A pump container holds a break tank for clean water. This piece is the tank's floor and its two long sides; flat end plates and a lid are cut to suit it and welded on.

- The closed tank holds at least 1,150 litres.
- It stands on two cross feet, 80 mm wide, whose middles are 717 mm apart.
- A fuel tank begins 630 mm to one side of the tank's middle line. Along the container there is room for 1,500 mm.
- The water may stand to the brim, and the truck drives on rough sites.
- The water feeds fine filters and nozzles, so no rust or flaking coating.
- Leaks are most likely at seams low in the tank.
- Needed: five a year.

Clean water without a coating points to 304 stainless. One 5 mm sheet is laser-cut and folded into a U, 1,000 mm wide, 1,400 mm long and 950 mm high. The two bends, 10 mm inside radius, replace the long seams that would otherwise run along the floor. The only watertight seams left on this piece are those of the ends and the lid.

Inside it measures 990 x 1,400 x 945 mm, about 1,310 litres, and it keeps 130 mm from the fuel tank.

The floor is checked between the feet, where 637 mm are free. Full, it carries 0.0093 MPa. As a simple strip it bends to 0.0093 x 637² / 8 x 6 / 25 = 113 MPa, about half the yield of 304. The rest is there for bumps.

The model, in build123d:

```python
"""Tank shell. Floor and sides of the 1,300 litre water tank."""

import math
from build123d import *

BEND_RADIUS = {1.5: 2, 2: 3, 3: 4, 4: 12, 5: 10, 6: 15, 8: 20}  # inside, by thickness
TANK = (1000, 1400, 950)
TANK_T = 5


def outline(*corners):
    """A face through corners (x, y) or (x, y, radius)."""
    points, stops = [Vector(*c[:2]) for c in corners], []
    for k, p in enumerate(points):
        r = corners[k][2] if len(corners[k]) > 2 else 0
        back, on = (points[k - 1] - p).normalized(), (points[(k + 1) % len(points)] - p).normalized()
        half = math.radians(back.get_angle(on)) / 2
        reach = r / math.tan(half)
        stops.append((p + back * reach, p + (back + on).normalized() * (r / math.sin(half) - r) if r else None, p + on * reach))
    edges = []
    for k, (first, middle, last) in enumerate(stops):
        if (first - stops[k - 1][2]).length > 1e-6:
            edges.append(Edge.make_line(stops[k - 1][2], first))
        if middle is not None:
            edges.append(Edge.make_three_point_arc(first, middle, last))
    face = Face(Wire(edges))
    return face if face.normal_at().Z > 0 else outline(*corners[::-1])


def strip(points, t, r=None):
    """The section of a bent sheet whose middle runs through the points."""
    r, line, sides = r or BEND_RADIUS[t], [Vector(*p) for p in points], ([], [])
    for k, p in enumerate(line):
        before = (p - line[k - 1] if k else line[1] - p).normalized()
        after = (line[k + 1] - p).normalized() if k < len(line) - 1 else before
        left = Vector(-before.Y - after.Y, before.X + after.X) / (1 + before.dot(after)) * t / 2
        turn = before.cross(after).Z
        for corners, hand in zip(sides, (1, -1)):
            q = p + left * hand
            corners.append((q.X, q.Y, 0 if abs(turn) < 1e-9 else r if turn * hand > 0 else r + t))
    return outline(*sides[0], *sides[1][::-1])


def tank_line():
    half = (TANK[0] - TANK_T) / 2
    return [(-half, TANK[2]), (-half, TANK_T / 2), (half, TANK_T / 2), (half, TANK[2])]


with BuildPart() as shell:
    extrude(Plane.XZ * strip(tank_line(), TANK_T), amount=TANK[1] / 2, both=True)

result = shell.part
```
